All cables of a robot enter through one removable wall at the rear of its base. Datum: y from the base's middle, z from its foot.
- The base has a window, y ±168 and z 24 to 116, with M5 threads at y ±60 and ±179, z 15 and 124. The face round it ends at y ±195 and at z 9 and 135.
- Three connector sockets centred at y -125, -55 and 15, z 69. Each needs an opening of 34 × 62 and four M4 screws at ±16, ±41, put in from outside with no nuts behind.
- M20 cable gland at (68, 92); M6 earth screw at (68, 34), its ring terminal outside, on bare metal.
- Inside: a battery pack on M4 screws at y 54 and 82, z 60, and a circuit board on M3 standoffs at y 101 and 155, z 36 and 102. Both come out with the wall.
- Hoods are plugged and unplugged by hand. Dust, IP54.
- 1,200 a year.

This is a flat wall with many openings, so it is laser-cut from mild steel in one pass, then tapped and painted. A circle of 16 mm round the earth screw's hole is masked on the outside, because paint under the ring terminal would insulate it. Paint and gasket also insulate the wall from the base, so circles of 10 mm round the eight M5 screws' holes are masked on the outside too: their 8.5 mm heads then bear on bare steel, and their threads carry the earth on into the base.

The sheet is 4.76 mm thick. The twelve M4 screws of the sockets thread straight into it and get nearly seven turns at 0.7 mm pitch, so no nuts are needed behind. It also stays flat over the 336 mm window when a hood is pushed on.

The outline is 376 × 122 mm. It laps the window by 20 mm at the sides and 14 to 16 mm above and below, which leaves a band for liquid gasket. Its lower edge hangs 1 mm past the base's face, so the band there is 15 mm high. Eight M5 screws about 120 mm apart along the long edges press on that band.

Neighbouring socket openings leave 36 mm of steel between them. The rim's outside and inside edges are both bevelled by 0.4 mm before the plate is painted, because hands meet them whenever the wall comes off. A bevel on the outside alone would leave the inside edge sharp, and fingers close round that one too. The inside bevel narrows the gasket's band to 19.6 mm at the sides and 13.6 mm above; below, it lies on the 1 mm that hangs past the base's face, and takes nothing from the band.

The model, in build123d:

```python
"""Connector plate, lying flat: x is the brief's y, y is the brief's z, and z runs outward from 0 on the face that meets the base."""

import math
from typing import NamedTuple
from build123d import *

CUT = Mode.SUBTRACT
PITCH = {3: 0.5, 4: 0.7, 5: 0.8, 6: 1, 8: 1.25, 10: 1.5, 12: 1.75, 14: 2, 16: 2, 20: 2.5}
TAP_DRILL = {3: 2.5, 4: 3.3, 5: 4.2, 6: 5, 8: 6.8, 10: 8.5, 12: 10.2, 14: 12, 16: 14, 20: 17.5}
CLEARANCE = {3: 3.4, 4: 4.5, 5: 5.5, 6: 6.6, 8: 9, 10: 11, 12: 13.5, 14: 15.5, 16: 17.5, 20: 22}
COUNTERBORE = {4: 8, 5: 10, 6: 11, 8: 15, 10: 18, 12: 20, 14: 24, 16: 26, 20: 34}
WASHERS = {10: (10.5, 20, 2), 12: (13, 24, 2.5), 16: (17, 30, 3)}  # ISO 7089: bore, outside, thickness
STOCK = 2
LEAD_IN = 0.5
DRILL_POINT = math.tan(math.radians(31)) / 2  # of the diameter, on a 118 degree drill
EDGE_BREAK = 0.4


def polar(r, angle):
    return r * math.cos(math.radians(angle)), r * math.sin(math.radians(angle))


def circle_of(count, diameter, start=None, centre=(0, 0)):
    start = 180 / count if start is None else start
    spots = [polar(diameter / 2, start + 360 * k / count) for k in range(count)]
    return tuple((centre[0] + u, centre[1] + v) for u, v in spots)


def both_sides(spots):
    return tuple((u, way * v) for way in (-1, 1) for u, v in spots)


def both_ends(spots):
    return tuple((way * u, v) for way in (-1, 1) for u, v in spots)


def sign(side):
    return 1 if side[0] == "+" else -1


def point(side, level, spot=(0, 0)):
    k = "XYZ".index(side[1])
    return Vector(*spot[:k], level, *spot[k:])


def plane(side, level=0, spot=(0, 0)):
    return Plane(point(side, level, spot), (0, 1, 0) if side[1] == "X" else (1, 0, 0), point(side, sign(side)))


def place(side, level=0, spot=(0, 0), turn=0):
    return plane(side, level, spot).location * Rot(0, 0, turn)


class Holes(NamedTuple):
    """Holes that enter a side at a level: drilled through, blind, flat-bottomed, reamed, or tapped so deep."""
    side: str
    level: float
    spots: tuple
    d: float
    depth: float
    kind: str = "drill"
    thread: float = 0


class Seat(NamedTuple):
    """A round recess, open toward its side, with its floor at a level; cored: the hole that is cast in it."""
    side: str
    level: float
    spot: tuple
    d: float
    height: float
    cored: float = 0
    fit: bool = True


class Flat(NamedTuple):
    """A face that is milled down to a level inside an outline."""
    side: str
    level: float
    outline: list
    height: float = STOCK


class LeadIn(NamedTuple):
    """The chamfer at the far mouth of a seat that is bored through from the other side."""
    side: str
    level: float
    spot: tuple
    d: float


class Bolts(NamedTuple):
    """Socket cap screws, heads toward a side, that clamp grip onto the face at a level; on aluminium the heavy ones have washers."""
    side: str
    level: float
    spots: tuple
    size: int
    length: int
    grip: float
    washer: bool = False

    @property
    def under_head(self):
        return self.level + sign(self.side) * self.grip

    @property
    def washer_t(self):
        return WASHERS[self.size][2] if self.washer else 0

    def clear(self, sink=0):
        d = WASHERS[self.size][1] + 2 if self.washer else COUNTERBORE[self.size]
        counterbores = [Holes(self.side, self.under_head + sign(self.side) * sink, self.spots, d, sink, "flat")]
        return counterbores * bool(sink) + [Holes(self.side, self.under_head, self.spots, CLEARANCE[self.size], self.grip + STOCK + 1)]

    def tapped(self, through=0):
        pitch = PITCH[self.size]
        thread = through + 2 * pitch if through else math.ceil(self.length - self.grip - self.washer_t + 1.5 * pitch)
        return [Holes(self.side, self.level, self.spots, self.size, math.ceil(thread + 2 * pitch), "tap", thread)]

    def seats(self, frame):
        return [frame * place(self.side, self.under_head, spot) for spot in self.spots]

    def places(self, frame):
        return [seat * Pos(0, 0, self.washer_t) for seat in self.seats(frame)]


LOWER_ARM = 1150
UNDER_R = 205
BOX_END = 500
BOTTOM_Z, BOTTOM_T, BOTTOM_R, BOTTOM_HALF = 9, 3.04, UNDER_R + 16, 188  # the plate that closes the cable room
BOTTOM_BOLTS = Bolts("-Z", BOTTOM_Z, both_sides([polar(UNDER_R + 8, a) for a in (160, 115, 70)] + [(235, 150), (330, 179), (420, 179), (BOX_END - 7, 120)]) + ((BOX_END - 7, 0),), 5, 12, BOTTOM_T)
CLAMP_X = 285
CLAMP_HALF = 100
CLAMP_H = 22
CLAMP_BOLTS = Bolts("+Z", BOTTOM_Z, both_sides([(CLAMP_X, CLAMP_HALF - 8)]), 5, 25, CLAMP_H)
PANEL_T, PANEL_HALF, PANEL_Z = 4.76, 188, (8, 130)
PANEL_MID = sum(PANEL_Z) / 2
PANEL_BOLTS = Bolts("+X", BOX_END, both_ends([(y, z) for y in (60, 179) for z in (15, 124)]), 5, 12, PANEL_T)
HOODS = tuple((y, PANEL_MID) for y in (-125, -55, 15))
HOOD_CUTOUT = (34, 62)
HOOD_BOLTS = Bolts("+X", BOX_END + PANEL_T, tuple((y + a, z + b) for y, z in HOODS for a in (-16, 16) for b in (-41, 41)), 4, 10, 4)
USER_INLET, EARTH_STUD = (68, 92), (68, 34)
BOARD_AT = (128, PANEL_MID)
BOARD_SIZE = (64, 76)
BOARD_HOLES = both_ends(both_sides([(BOARD_SIZE[0] / 2 - 5, BOARD_SIZE[1] / 2 - 5)]))
BOARD_SPOTS = tuple((BOARD_AT[0] + u, BOARD_AT[1] + v) for u, v in BOARD_HOLES)
BATTERY_AT = (68, 60)
BATTERY_HOLES = ((-14, 0), (14, 0))
BATTERY_BOLTS = Bolts("+X", BOX_END, tuple((BATTERY_AT[0] + u, BATTERY_AT[1] + v) for u, v in BATTERY_HOLES), 4, 12, PANEL_T)
HUB_R = 190
HUB_WALL = 16
HUB_END = 320
ARM_WINDOWS = ((-50, 330, 340), (-35, 640, 395))
ARM_PAD_D = 150
TOP_R = 199
TOP_RIGHT = 380
TOP_RIM_R = 183
LID_T = 3.04
CONDUIT_PLATE_T = 6.35
HUB_LID_BOLTS = Bolts("+Y", HUB_END, circle_of(6, 2 * HUB_R - HUB_WALL), 6, 16, LID_T)
TOP_LID_BOLTS = Bolts("+Y", TOP_RIGHT, circle_of(12, TOP_R + TOP_RIM_R, centre=(0, LOWER_ARM)), 6, 16, LID_T)
WINDOW_BOLTS = [Bolts("+Y", y, circle_of(4, 122, centre=(x, z)), 6, 16, CONDUIT_PLATE_T) for x, z, y in ARM_WINDOWS]
CASE_TOP = 175
TRAY_T, TRAY_SPACER, TRAY_SEAT = 4.76, 10, CASE_TOP - 4
JUNCTION = (-332, 58, -165, 165)
JUNCTION_WALL = 4
TRAY_BOLTS = Bolts("+Z", TRAY_SEAT, both_sides([(-300, 62), (-235, 62)]), 6, 30, TRAY_SPACER + TRAY_T + JUNCTION_WALL)


def belt(circles):
    """The outline that runs counter-clockwise round circles (u, v, r); it passes one with a negative r on the other hand."""
    spans = []
    for (u, v, r), (u2, v2, r2) in zip(circles, circles[1:] + circles[:1]):
        normal = math.degrees(math.atan2(v2 - v, u2 - u) - math.acos((r - r2) / math.hypot(u2 - u, v2 - v)))
        spans.append(normal)
    edges = []
    for k, (u, v, r) in enumerate(circles):
        u2, v2, r2 = circles[(k + 1) % len(circles)]
        come, go = spans[k - 1], spans[k]
        sweep = (go - come) % 360 if r > 0 else -((come - go) % 360)
        on = [Vector(u, v) + Vector(*polar(r, a)) for a in (come, come + sweep / 2, go)]
        if r:
            edges.append(Edge.make_three_point_arc(*on))
        edges.append(Edge.make_line(on[2], Vector(u2, v2) + Vector(*polar(r2, go))))
    return Wire(edges)


def rounded(corners):
    """The circles that round a counter-clockwise polygon's corners (u, v) or (u, v, radius)."""
    circles = []
    for before, (u, v, *radius), after in zip(corners[-1:] + corners[:-1], corners, corners[1:] + corners[:1]):
        here, r = Vector(u, v), sum(radius)
        a, b = (Vector(*before[:2]) - here).normalized(), (Vector(*after[:2]) - here).normalized()
        centre = here + (a + b) * (r / abs(a.cross(b).Z)) if r else here
        circles.append((centre.X, centre.Y, math.copysign(r, b.cross(a).Z)))
    return circles


def oblong(u0, u1, v0, v1, r=0):
    return rounded([(u0, v0, r), (u1, v0, r), (u1, v1, r), (u0, v1, r)])


def disc(d, spot=(0, 0)):
    return [(*spot, d / 2)]


def prism(side, level, circles, height, draft=0, edge=0):
    """An outline drawn at a level and extruded toward a side, with draft and a rounded far edge."""
    if side in ("-X", "+Y", "-Z"):
        circles = [(u, -v, r) for u, v, r in circles[::-1]]
    with BuildPart() as pad:
        with BuildSketch(plane(side, level)):
            if len(circles) == 1:
                with Locations(circles[0][:2]):
                    Circle(circles[0][2])
            else:
                add(Face(belt(circles)))
        extrude(amount=height, taper=draft)
        if edge:
            fillet(pad.faces().sort_by(Axis(plane(side).origin, plane(side).z_dir))[-1].edges(), edge)
    return pad.part


def rod(side, a, b, d, spot=(0, 0)):
    return Solid.make_cylinder(d / 2, abs(b - a), plane("+" + side[-1], min(a, b), spot))


def spun(profile, side="+Z", spot=(0, 0)):
    """A counter-clockwise profile (r, level) or (r, level, radius) revolved about an axis."""
    with BuildPart() as body:
        with BuildSketch(Plane.XZ):
            add(Face(belt(rounded(list(profile)))))
        revolve(axis=Axis.Z)
    return body.part.moved(place("+" + side[-1], 0, spot))


def machine(features):
    """Cuts faces, seats and holes out of the piece that is being built."""
    holes = []
    for f in features:
        way = sign(f.side)
        if isinstance(f, Flat):
            add(prism(f.side, f.level, f.outline, f.height + 1), mode=CUT)
        elif isinstance(f, LeadIn):
            steps = [(0, f.level - way * LEAD_IN), (f.d / 2, f.level - way * LEAD_IN), (f.d / 2 + LEAD_IN, f.level), (0, f.level)]
            add(spun(steps[::way], f.side, f.spot), mode=CUT)
        elif isinstance(f, Seat):
            mouth, r = f.level + way * f.height, f.d / 2
            steps = [(0, f.level), (r, f.level), (r, mouth - way * LEAD_IN), (r + LEAD_IN, mouth), (0, mouth)]
            add(spun(steps[::way], f.side, f.spot) if f.fit else rod(f.side, f.level, mouth, f.d, f.spot), mode=CUT)
        else:
            steps = [(f.d, f.thread), (TAP_DRILL[f.d], f.depth)] if f.kind == "tap" else [(f.d, f.depth)]
            profile = [(0, 0), (0, -f.depth - DRILL_POINT * f.d * (f.kind == "blind"))]
            for (d, bottom), top in zip(steps[::-1], [z for _, z in steps[-2::-1]] + [0]):
                profile += [(d / 2, -bottom), (d / 2, -top)]
            hole = spun(profile)
            holes += [hole.moved(place(f.side, f.level, spot)) for spot in f.spots]
    if holes:
        add(holes, mode=CUT)


def bottom_outline(end=BOX_END - 1):
    return [(0, 0, BOTTOM_R), (end - 20, 20 - BOTTOM_HALF, 20), (end - 20, BOTTOM_HALF - 20, 20)]


class Sheet(NamedTuple):
    """A flat cut piece: outline, thickness, cut-outs, and threads (spots, size)."""
    outline: list
    thickness: float
    cutouts: list
    threads: tuple = ()


def clearance(spots, size, origin=(0, 0)):
    return [disc(CLEARANCE[size], (u - origin[0], v - origin[1])) for u, v in spots]


CLIP_OFFSET, CLIP_X = 38, 108
SHEETS = {
    "Connector plate": Sheet(oblong(-PANEL_HALF, PANEL_HALF, *PANEL_Z, 4), PANEL_T,
                             [*clearance(PANEL_BOLTS.spots, 5), *clearance(BOARD_SPOTS, 3), *clearance(BATTERY_BOLTS.spots, 4), *clearance((EARTH_STUD,), 6),
                              *(oblong(y - HOOD_CUTOUT[0] / 2, y + HOOD_CUTOUT[0] / 2, z - HOOD_CUTOUT[1] / 2, z + HOOD_CUTOUT[1] / 2, 3) for y, z in HOODS),
                              disc(20.5, USER_INLET)], ((HOOD_BOLTS.spots, 4),)),
    "Hub lid": Sheet(disc(2 * HUB_R - 2), LID_T, clearance(HUB_LID_BOLTS.spots, 6)),
    "Elbow lid": Sheet(disc(2 * TOP_R - 2), LID_T, clearance(TOP_LID_BOLTS.spots, 6, (0, LOWER_ARM))),
    "Conduit plate": Sheet([(0, 0, ARM_PAD_D / 2 - 1), (CLIP_X - 4, 0, 20)], CONDUIT_PLATE_T, clearance(WINDOW_BOLTS[0].spots, 6, ARM_WINDOWS[0][:2]), ((((CLIP_X - CLIP_OFFSET, 0),), 6),)),
    "Box tray": Sheet(oblong(JUNCTION[0] + 8, JUNCTION[1] - 8, JUNCTION[2] + 8, JUNCTION[3] - 8, 12), TRAY_T, clearance(TRAY_BOLTS.spots, 6)),
    "Bottom plate": Sheet(bottom_outline(), BOTTOM_T, clearance(BOTTOM_BOLTS.spots, 5), ((CLAMP_BOLTS.spots, CLAMP_BOLTS.size),)),
}
sheet = SHEETS["Connector plate"]
rim = EDGE_BREAK

with BuildPart() as plate:
    add(prism("+Z", 0, sheet.outline, sheet.thickness))
    if rim:
        for face in (0, -1):  # inside and outside, since fingers close round both edges
            chamfer(plate.edges().group_by(Axis.Z)[face], rim)
    add([prism("+Z", 0, cutout, sheet.thickness) for cutout in sheet.cutouts], mode=CUT)
    machine([Holes("+Z", sheet.thickness, spots, size, sheet.thickness) for spots, size in sheet.threads])

result = plate.part
```
